Spray tank for a drone, dropped in from above and lifted out by hand, even full. It holds 25 kg of pesticide mix.

Datum in mm: x aft from the aircraft's middle, y sideways, z up from the rails' tops.

- It rests on two rails, inner faces at y = ±138, outer at ±168, corners rounded by 4, between frames at x = ±97.
- In front, above z = 29, a hood's back leans forward from x = −98 at z = 29 to −173 at z = 163. Behind, keep to x = 97.
- Below the rails, keep within x = ±100 and y = ±130. The ground is at z = −614, and outlet fittings need 80 under the outlet.
- Top: z = 271 at most, with the filler's cap on.
- Screw caps, 5 mm pitch: filler for a 102 mm neck, outlet for a 48 mm neck. The outlet cap's flat seal needs a smooth land.
- Vented; 0.07 bar head of liquid.
- Keep the liquid low.
- 2,000 a year.

HDPE resists pesticides, and blow moulding makes the hollow body, both necks and the handle in one piece with a 2.6 mm wall.

To keep the liquid low, a trunk of 184 × 250 reaches 412 mm down between the rails. Above them the body widens to shoulders that rest on the rails' tops. Below the shoulders a plug, 1 mm clear of each rail, centres the tank.

The mould parts along the middle, and the faces lean 1.2° toward that plane, but the rear face above the rails only 0.6°. The trunk's upright corners are cut off by 39 mm, so the parison isn't stretched thin into them.

The filler neck leans 17° forward, over the hood and away from the handle. The handle is 40 wide, and the hand closes round its bar through an opening of 96 × 32, which is pinched shut in the mould and cut out. With an 18 mm web left in it, the recesses on each side would be only 11 mm deep, with rounded edges: only the fingertips would get under the bar, and a full tank of 27 kg could slip from them. Four fingers of a large hand in spray gloves take about 90, so an opening of 82 would be 8 too short. The opening begins 9 above the tank's top, since lower down its rounded front edge would run into the foot of the filler's neck. That puts the bar's top at z = 253. The front post is 13 wide at its narrowest, and stands almost 11 from the filler's cap. The outlet's hole, 25 across, is drilled after blowing, and its land is faced, since the mould's seam would leak under a flat seal.

The part in FreeCAD (millimetres):

```python
"""Tank. Here z is up from the ground, so the rails' tops, the brief's datum, lie at z = 614. The nose cover is the brief's hood."""

import FreeCAD as App
import Part
from FreeCAD import Vector
import math

BAY_X = 97
BODY_Y = 168
BELLY_Z = 574
NOSE_RIM = [(-356, 0), (-323, 104), (-195, BODY_Y), (-BAY_X, BODY_Y)]
RAIL_W = 30
RAIL_H = 40
RAIL_TOP = BELLY_Z + RAIL_H
RIM_Z = 643  # the nose cover's edge
RIDGE = ((-354, 0, 721), (-173, 0, 777))
TANK_WALL, TANK_DRAFT, TANK_R, TANK_BLEND, TANK_EDGE = 2.6, 1.2, 7, 3, 5
TRUNK_X, TRUNK_Y, TRUNK_Z, TRUNK_CORNER = (-90, 95), 125, 202, 39
PLUG_X, PLUG_Y, PLUG_Z = 42, BODY_Y - RAIL_W - 1, 584  # centres the tank between the rails
TANK_Y, TANK_KNEE, TANK_SHOULDER_Y, TANK_TOP, TANK_BROW = 171, 678, 95, 808, (-8, 15)
HANDLE_X, HANDLE_W, HANDLE_TOP, GRIP = (-51, 93), 40, 867, (-19, 77, 817, 849)  # the grip's opening is pinched shut in the mould and cut out
PANEL_DEPTH, PANEL_FRONT, PANEL_LOW = 7, 70, 694
CAP_AT = (-107, 0, 853)
CAP_TILT = 17
CAP_T = 2.5
FILLER_D = 102
FILLER_L = 34
MOUND_D = 142
MOUND_L = 46
OUTLET_D = 48
OUTLET_L = 28
OUTLET_HOLE = 25
NECK_PITCH, NECK_THREAD_H, NECK_CREST, NECK_FLANK, NECK_START = 5, 2, 1.8, 15, 12  # trapezoidal, from the cap's floor
SEAL_SQUEEZED = 1.6
UP, DOWN, ALONG, ACROSS = Vector(0, 0, 1), Vector(0, 0, -1), Vector(1, 0, 0), Vector(0, 1, 0)
FILLER = App.Placement(Vector(*CAP_AT), App.Rotation(ACROSS, -CAP_TILT))
CAP_FLOOR = App.Placement(Vector(0, 0, -CAP_T), App.Rotation(ALONG, 180))
OUTLET = App.Placement(Vector(0, 0, TRUNK_Z - OUTLET_L - SEAL_SQUEEZED), App.Rotation())


def slope(angle):
    return math.tan(math.radians(angle))


def trim(body, point, normal):
    """Takes away what lies beyond the plane."""
    beyond = Part.makeBox(4000, 4000, 2000, Vector(-2000, -2000, 0))
    beyond.Placement = App.Placement(point, App.Rotation(UP, normal))
    return body.cut(beyond)


def faceted(faces, less=0):
    """A convex body, alike left and right, within faces (point, outward normal) that are moved in by less."""
    body = Part.makeBox(1200, 800, 1000, Vector(-600, -400, 100))
    for point, normal in faces:
        normal = Vector(normal).normalize()
        point = Vector(point) - normal * less
        for s in (1, -1) if normal.y else (1,):
            body = trim(body, Vector(point.x, s * point.y, point.z), Vector(normal.x, s * normal.y, normal.z))
    return body.Solids[0]


def grown(body, by):
    """The body moved outward, with round edges."""
    solid = body.makeOffsetShape(by, 1e-4, inter=True, join=0).Solids[0]
    if solid.Volume < 0:
        solid.reverse()
    return solid


def rounded_body(faces, r, less):
    """A convex body with edges of radius r, moved in by less."""
    return grown(faceted(faces, r), r - less)


def middle(edge):
    return edge.valueAt((edge.FirstParameter + edge.LastParameter) / 2)


def new_edges(body, *before):
    """The edges of body that lie on no edge of the shapes it was made from."""
    old = Part.Compound([e for shape in before for e in shape.Edges if not e.Degenerated])
    return [e for e in body.Edges if not e.Degenerated and old.distToShape(Part.Vertex(middle(e)))[0] > 1e-3]


def rounded_outline(x0, x1, z0, z1, r, y):
    """A rectangle with round corners, in x and z."""
    arcs = []
    for x, z, start in ((x0 + r, z0 + r, 180), (x1 - r, z0 + r, 270), (x1 - r, z1 - r, 0), (x0 + r, z1 - r, 90)):
        arcs.append([Vector(x + r * math.cos(math.radians(a)), y, z + r * math.sin(math.radians(a))) for a in (start, start + 45, start + 90)])
    edges = []
    for arc, following in zip(arcs, arcs[1:] + arcs[:1]):
        edges += [Part.Arc(*arc).toShape(), Part.makeLine(arc[2], following[0])]
    return Part.Wire(edges)


def nose_cover_back():
    """A point on the nose cover's back, and its normal."""
    rear = (*NOSE_RIM[3], RIM_Z)
    return rear, Vector(rear[2] - RIDGE[1][2], 0, RIDGE[1][0] - rear[0]) * -1


def tank_body(less):
    """The tank's outside, or with less its inside. It parts at y = 0, and every face leans to that plane."""
    d, (front, rear) = slope(TANK_DRAFT), TRUNK_X
    back_at, back = nose_cover_back()
    back.normalize()
    shoulder = Vector(0, TANK_TOP - TANK_KNEE, TANK_Y - TANK_SHOULDER_Y).normalize()
    chin = (Vector(back_at[0], 0, back_at[2]) + back * 2.5, Vector(-back.x, d, -back.z))
    head = [((0, BODY_Y - RAIL_W, RAIL_TOP), (0, d, -1)), ((0, TANK_Y, 0), ACROSS), ((0, TANK_Y, TANK_KNEE), shoulder), ((0, 0, TANK_TOP), (0, d, 1)),
            ((TANK_BROW[0], 0, TANK_TOP), (-slope(TANK_BROW[1]), 0.06, 1)), ((rear, 0, 0), (1, d / 2, 0)), chin, ((-160, 0, 0), (-1, 0.05, 0))]
    trunk = [((0, 0, TRUNK_Z), (0, d, -1)), ((0, 0, TANK_KNEE), UP), ((0, TRUNK_Y, 0), ACROSS), ((front, 0, 0), (-1, d, 0)), ((rear - 1.5, 0, 0), (1, d, 0)),
             ((front + TRUNK_CORNER, TRUNK_Y, 0), (-1, 1, 0)), ((rear - TRUNK_CORNER, TRUNK_Y, 0), (1, 1, 0))]
    handle = [((0, 0, HANDLE_TOP), (0, d, 1)), ((0, 0, TANK_TOP - 40), DOWN), ((0, HANDLE_W / 2, 0), ACROSS), ((HANDLE_X[1], 0, TANK_TOP), (1, 0.03, 0.06)),
              ((HANDLE_X[0], 0, TANK_TOP), (-1, 0.03, 0.5))]
    plug = [((0, PLUG_Y, 0), ACROSS), ((0, PLUG_Y, PLUG_Z), (0, 1, -0.7)), ((0, 0, TANK_KNEE - 30), UP), ((0, 0, PLUG_Z - 40), DOWN), *[((s * PLUG_X, TRUNK_Y, 0), (s, 0.5, 0)) for s in (1, -1)],
            *[((s * (PLUG_X + 15), 0, 0), (s, 0, 0)) for s in (1, -1)]]
    x0, x1, z0, z1 = GRIP
    up_slope = Vector(0, -shoulder.z, shoulder.y)
    low = Vector(0, TANK_Y, TANK_KNEE) + up_slope * ((PANEL_LOW - TANK_KNEE) / up_slope.z)
    along_chin = shoulder.cross(back).normalize()
    inward = shoulder.cross(along_chin) * (1 if shoulder.cross(along_chin).x > 0 else -1)
    edge = Vector(back_at[0] - (PANEL_LOW - RIM_Z) * back.z / back.x + PANEL_FRONT, low.y, low.z)
    panel = [(low - shoulder * PANEL_DEPTH, shoulder * -1), (low + shoulder * 30, shoulder), (low, shoulder * -1 - up_slope), (edge, shoulder * -1 - inward),
             (Vector(TANK_BROW[0], TANK_SHOULDER_Y + 2, TANK_TOP - 4), up_slope - shoulder - ALONG * 0.35), (Vector(130, 0, 0), ALONG)]

    recess = Part.makeBox(400, 300, 300, Vector(-200, 0, 600))
    for point, normal in panel:
        normal = Vector(normal).normalize()
        recess = trim(recess, point - normal * TANK_BLEND, normal)
    recess = grown(recess.Solids[0], TANK_BLEND + less)

    lean = (TANK_Y + 1) * slope(2)
    grip = Part.makeLoft([rounded_outline(x0 - less, x1 + less, z0 - less, z1 + less, 9 + less, -1),
                          rounded_outline(x0 - less - lean, x1 + less + lean, z0 - less - lean, z1 + less + lean, 9 + less + lean, TANK_Y)], True, True)

    lip, r = -CAP_T - SEAL_SQUEEZED, FILLER_D / 2 - less
    foot, bend = lip - FILLER_L - MOUND_L, lip - FILLER_L - less * 0.2
    mound = Part.makeCone(MOUND_D / 2 - less * 1.08, r, bend - foot, Vector(0, 0, foot))
    neck = mound.fuse(Part.makeCylinder(r, lip + 5 * bool(less) - bend, Vector(0, 0, bend))).removeSplitter()
    neck = neck.transformed(FILLER.toMatrix())

    outlet = Part.makeCylinder(OUTLET_D / 2 - less, OUTLET_L + 12 - less, Vector(0, 0, TRUNK_Z - OUTLET_L + less))
    outlet = outlet.makeFillet(TANK_EDGE - less, [min(outlet.Edges, key=lambda e: e.CenterOfMass.z)])

    body = rounded_body(trunk, TANK_R, less)
    for part in (rounded_body(plug, TANK_R, less), rounded_body(head, TANK_R, less), neck, outlet, rounded_body(handle, TANK_R, less)):
        joined = body.fuse(part)
        body = joined.makeFillet(TANK_BLEND + less, new_edges(joined, body, part))
    body = body.common(Part.makeBox(1200, 400, 1000, Vector(-600, 0, 100)))
    for hollow in (recess, grip):
        opened = body.cut(hollow)
        rims = [e for e in new_edges(opened, body, hollow) if middle(e).y > 1]  # but not where the halves meet
        body = opened.makeFillet(TANK_EDGE - less, rims)
    return body.fuse(body.mirror(Vector(0, 0, 0), ACROSS)).removeSplitter()


def neck_thread(d, high, crest, start, turns, on):
    """A right-hand ridge round a neck of d, in half turns; on is the cap's floor, and its normal points to the cap's mouth."""
    r, foot = d / 2, crest / 2 + (high + 0.3) * slope(NECK_FLANK)
    points = [(r - 0.3, -foot), (r + high, -crest / 2), (r + high, crest / 2), (r - 0.3, foot), (r - 0.3, -foot)]
    section = Part.makePolygon([Vector(x, 0, z) for x, z in points])
    helix = Part.Wire(Part.makeHelix(NECK_PITCH, NECK_PITCH / 2, r).Edges)
    half = helix.makePipeShell([section], True, True)
    places = [on * App.Placement(Vector(0, 0, start + k * NECK_PITCH / 2), App.Rotation(UP, 180 * k)) for k in range(round(2 * turns))]
    halves = [half.transformed(place.toMatrix()) for place in places]
    return halves[0].fuse(halves[1:], 1e-4)


def tank_outside():
    body = tank_body(0)
    for d, floor in ((FILLER_D, FILLER * CAP_FLOOR), (OUTLET_D, OUTLET)):
        body = body.fuse(neck_thread(d, NECK_THREAD_H, NECK_CREST, NECK_START, 1.5, floor))
    return body


def make_tank():
    tank = tank_outside().cut(tank_body(TANK_WALL))
    return tank.cut(Part.makeCylinder(OUTLET_HOLE / 2, OUTLET_L + 1, Vector(0, 0, TRUNK_Z - OUTLET_L - 1)))


result = make_tank()
Part.show(result)
```
